Cables from a monitor run down a round steel pole, and this clip holds them to it. The pole measures 30.1 mm over its paint. The user pushes the clip on from the side by hand, slides or turns it to suit, and can pull it off again.

It takes two cables of 6 mm, which have plugs on their ends and so must go in sideways. With the pole's axis as datum, the desk's rear edge is 49.5 mm behind; keep the clip and cables within 45 mm on that side. A height collar slides on the same pole and stops on the clips, so height costs travel: 25 mm at most. Dry rooms, black. Two go on each arm, 100,000 a year.

Acetal is springy and slides well on paint, and injection moulding gives ring and cable channel in one piece.

The ring is moulded with a 28.4 mm bore and 1.6 mm walls, so the 30.1 mm pole holds it open and it grips. Its mouth is 18 mm wide and faces away from the cables, and the clip snaps on from the side. A window, 16 x 8 mm, in each flank leaves two 5.5 mm bands, which bend more easily than a full wall. The windows need slides in the mould.

The channel behind the ring is 18 mm wide and about 12 mm deep, room for both cables side by side. They are pressed in through a 4 mm slit, whose edges spring apart. The clip ends 29.6 mm behind the pole's axis and is 19 mm high. The grip is light, an estimated 2.4 N, and must be tried with real cables.

CAD program (CadQuery, mm):

```python
"""Pole clip. A ring that springs onto the pole, with a cable channel behind it."""

from math import radians, sqrt, tan
import cadquery as cq

POLE_D = 30
CLIP_H, CLIP_WALL, CLIP_MOUTH = 19, 1.6, 18
CLIP_GRIP = 0.8
CLIP_SLOPE = 4.5
CLIP_WINDOW = (16, 8)
CHANNEL_R, CHANNEL_Y, CABLE_SLIT = 9, 19, 4  # cable channel behind the ring, and the slit that cables are pressed through
DRAFT = 1
FINE_DRAFT = 0.7
SLOPE = tan(radians(DRAFT))

r, h = POLE_D / 2 - CLIP_GRIP, CLIP_H / 2
ring_r = r + CLIP_WALL

# ring and channel in one outline, with fillets where they meet
outer_r = CHANNEL_R + CLIP_WALL
fillet_x = outer_r + CLIP_WALL
fillet_y = sqrt((ring_r + CLIP_WALL) ** 2 - fillet_x**2)
k = ring_r / (ring_r + CLIP_WALL)
clip = (
    cq.Workplane("XY")
    .moveTo(outer_r, fillet_y)
    .lineTo(outer_r, CHANNEL_Y)
    .threePointArc((0, CHANNEL_Y + outer_r), (-outer_r, CHANNEL_Y))
    .lineTo(-outer_r, fillet_y)
    .tangentArcPoint((-fillet_x * k, fillet_y * k), relative=False)
    .threePointArc((0, -ring_r), (fillet_x * k, fillet_y * k))
    .tangentArcPoint((outer_r, fillet_y), relative=False)
    .close()
    .extrude(h, taper=FINE_DRAFT)
)

# cable channel, with rounded corners against the ring
corner_r = CLIP_WALL / 2
corner_x = CHANNEL_R - corner_r
corner_y = sqrt((ring_r + corner_r) ** 2 - corner_x**2)
k = ring_r / (ring_r + corner_r)
channel = (
    cq.Workplane("XY")
    .moveTo(CHANNEL_R, corner_y)
    .lineTo(CHANNEL_R, CHANNEL_Y)
    .threePointArc((0, CHANNEL_Y + CHANNEL_R), (-CHANNEL_R, CHANNEL_Y))
    .lineTo(-CHANNEL_R, corner_y)
    .tangentArcPoint((-corner_x * k, corner_y * k), relative=False)
    .threePointArc((0, ring_r), (corner_x * k, corner_y * k))
    .tangentArcPoint((CHANNEL_R, corner_y), relative=False)
    .close()
    .extrude(h, taper=-FINE_DRAFT)
)
slit = (
    cq.Workplane("XY")
    .center(0, CHANNEL_Y + CHANNEL_R)
    .rect(CABLE_SLIT, CHANNEL_R)
    .extrude(h, taper=-FINE_DRAFT)
)
bore = cq.Workplane("XY").circle(r).extrude(h, taper=-FINE_DRAFT)

# the draft runs both ways from the middle plane
clip = clip.cut(channel).cut(slit).cut(bore).mirror("XY", union=True)

mouth = (
    cq.Workplane("XZ")
    .polyline([
        (CLIP_MOUTH / 2, 0),
        (CLIP_MOUTH / 2 + h * SLOPE, h - CLIP_SLOPE),
        (POLE_D / 2, h),
        (0, h),
        (0, -h),
        (CLIP_MOUTH / 2 + CLIP_SLOPE, -h),
        (CLIP_MOUTH / 2 + h * SLOPE, 1.5 - h),
    ])
    .close()
    .extrude(POLE_D)
    .edges("|Y")
    .filter(lambda e: 1 < abs(e.Center().z) < h - 1)
    .fillet(2.5)
    .mirror("YZ", union=True)
)
clip = clip.cut(mouth)

window = cq.Workplane("YZ").slot2D(*CLIP_WINDOW).extrude(POLE_D, both=True)
clip = clip.cut(window)

result = clip
```
